Design the piece that carries a tapping head in a drill press spindle.

- Machine side: Morse 2 socket with tang slot, DIN 228. Gauge diameter 17.780 mm, taper 0.04995 per mm, shank 75 mm long from the gauge line, tang 6.3 mm thick. Nothing else may touch the spindle's end face.
- Head side, measured from the head's flat end face: thread 7/8-20 UNEF, full to 10.5 mm deep, then an undercut 22.3 mm in diameter down to the hole's floor. A rivet-like head in the middle of the hole's floor leaves 11.7 mm of free depth. The end face is 27 mm across.
- Torque 10.5 N m, always in the direction that tightens a right-hand thread. Thrust 100 N.
- The taper is knocked out and refitted often and must not wear or bruise.
- 1,500 a year.

The taper decides the material: it must stay hard and true through many changes. I turn the arbor from 16MnCr5, case-harden it and grind the taper. The thread is kept soft so that it doesn't chip. A 60 degree centre in each end carries the piece through turning and grinding.

A collar 27 mm across and 5.5 mm thick seats on the head's end face. The gauge line lies 3.5 mm beyond it, so the taper seats while the collar is still clear of the spindle. The threaded stub is 11.5 mm long and stops 0.2 mm short of the obstruction. A relief 2 mm wide and 20.4 mm in diameter lets the collar pull up flat.

The tang is milled to 6.3 mm with 5 mm run-out radii. If the taper slips and the tang's 13.5 × 6.3 mm section takes all 10.5 N m, the shear stress is about 80 MPa.

The model, in build123d:

```python
"""Arbor."""

import math
from build123d import *

UP = (Align.CENTER, Align.CENTER, Align.MIN)
BREAK = 0.3  # broken edges
LEAD = 0.6  # chamfer of the collar on the machine side
NECK_D = 27
ARBOR_THREAD = 22.225
STUB_L = 11.5
FLANGE_L = 5.5
MORSE_D, MORSE_TAPER, MORSE_OUT, MORSE_L, MORSE_END = 17.78, 0.04995, 3.5, 64, 75  # Morse taper 2 with tang, DIN 228 B
TANG_D, TANG_T, TANG_R, CENTRE_D = 13.5, 6.3, 5, 3
GAUGE = FLANGE_L + MORSE_OUT
MORSE = [(MORSE_D + MORSE_TAPER * MORSE_OUT, FLANGE_L), (MORSE_D - MORSE_TAPER * MORSE_L, GAUGE + MORSE_L)]
TANG_FROM, ARBOR_END = GAUGE + MORSE_L + 2, GAUGE + MORSE_END
ARBOR_OUT = [(ARBOR_THREAD, -STUB_L, 1), (ARBOR_THREAD, 0), (NECK_D, 0, BREAK), (NECK_D, FLANGE_L, LEAD), *MORSE,
             (TANG_D, GAUGE + MORSE_L), (TANG_D, ARBOR_END, 1)]
ARBOR_RELIEF = (20.4, -2, 0)


def section(outside, inside=None):
    """Half section of a turned piece, solid if it has no inside."""
    rows = outside + (inside or [(0, outside[0][1]), (0, outside[-1][1])])[::-1]
    with BuildSketch(Plane.XZ) as half:
        Polygon(*[(d / 2, z) for d, z, *_ in rows], align=None)
        for d, z, size in [row for row in rows if len(row) == 3]:
            chamfer(half.vertices().sort_by_distance((d / 2, z, 0))[0], size)
    return half.sketch


def band(d, start, end, other):
    """Half section of a plain ring or groove between two diameters."""
    return section([(max(d, other), start), (max(d, other), end)], [(min(d, other), start), (min(d, other), end)])


with BuildPart() as arbor:
    revolve(section(ARBOR_OUT))
    revolve(band(*ARBOR_RELIEF, NECK_D), mode=Mode.SUBTRACT)
    with BuildSketch(Plane.YZ):
        with Locations((TANG_T / 2 + TANG_R, TANG_FROM + MORSE_END / 2), (-TANG_T / 2 - TANG_R, TANG_FROM + MORSE_END / 2)):
            SlotCenterToCenter(MORSE_END, 2 * TANG_R, rotation=90)
    extrude(amount=NECK_D, both=True, mode=Mode.SUBTRACT)
    with Locations(Pos(0, 0, -STUB_L), Pos(0, 0, ARBOR_END) * Rot(180, 0, 0)):
        Cone(CENTRE_D / 2, 0, CENTRE_D / 2 * math.sqrt(3), align=UP, mode=Mode.SUBTRACT)  # 60 degree centres

result = arbor.part
```
